A robot's thin plastic cover needs four slim supports near its corners, 600 a year.

Each stands on a 6 mm steel frame and is fixed from below by an M5 screw. The cover's outer face is 239 above the frame there. An M5 screw with a 15 mm washer holds the cover from above, and must tighten on metal, not on plastic.

The cover's wall varies from 1.7 to 4, because of how it is formed. A rubber sleeve, 16 outside, 8 inside and 20 long, presses the wall up against the top washer. It should be squeezed by 1 to 4 mm. Under it goes a standard M8 washer, 1.6 thick. Somebody may lean on the roof with 200 N per support.

The top screw must seat on metal level with the cover's outside, so the support is 239 long and its upper end passes through the wall. That end is a spigot of 8, which the rubber sleeve and the M8 washer slide over.

The shoulder lies at 216.9. Above washer and shoulder 20.5 mm remain to the cover's outside. With a wall of 1.7 the 20 mm sleeve is squeezed by 1.2, and with one of 4 by 3.5. Every cover is thus held firmly without being sorted.

The body is 12 mm drawn 6061 bar, left as drawn, so the lathe only faces it, turns the spigot and taps M5, 14 deep, in both ends. As a free-standing column it would buckle near 3 kN, far above the 200 N of somebody leaning on the roof. Aluminium needs no coating indoors.

The part in CadQuery (millimetres):

```python
"""Shell pillar."""

import cadquery as cq

SHELL_TOP = 400
PLATE = 6
FRONT_CASTER_H = 155
BRIDGE_TOP = FRONT_CASTER_H + PLATE
SHELL_PILLAR_D = 12
SHELL_PILLAR_THREAD = (5, 14)
PILLAR_SPIGOT_D = 8
PILLAR_WASHER = (8.4, 16, 1.6)
BUFFER_ROOM = 20.5
PITCH = {3: 0.5, 4: 0.7, 5: 0.8, 6: 1, 8: 1.25, 10: 1.5, 12: 1.75}
TAP_DRILL = {3: 2.5, 4: 3.3, 5: 4.2, 6: 5, 8: 6.8, 10: 8.5, 12: 10.2}


def drill_depth(d, thread):
    return thread + 3 * PITCH[d]


def tapped(body, face, d, thread):
    """A blind thread, and its core hole three pitches deeper."""
    body = body.faces(face).workplane(origin=(0, 0, 0)).hole(d, thread)
    return body.faces(face).workplane(origin=(0, 0, 0)).hole(TAP_DRILL[d], drill_depth(d, thread))


def shell_post(d, spigot, washer, top, screw, thread):
    """The top screw tightens on its spigot, level with the shell's outside; a rubber sleeve on its shoulder presses the wall up against that screw's washer."""
    length = top - BRIDGE_TOP
    shoulder = length - BUFFER_ROOM - washer[2]
    post = (
        cq.Workplane("XY")
        .circle(d / 2)
        .extrude(shoulder)
        .faces("<Z")
        .chamfer(0.5)
        .faces(">Z")
        .workplane(origin=(0, 0, 0))
        .circle(spigot / 2)
        .extrude(length - shoulder)
        .faces(">Z")
        .chamfer(0.3)
    )
    for face in (">Z", "<Z"):
        post = tapped(post, face, screw, thread)
    return post


result = shell_post(SHELL_PILLAR_D, PILLAR_SPIGOT_D, PILLAR_WASHER, SHELL_TOP, *SHELL_PILLAR_THREAD)
```
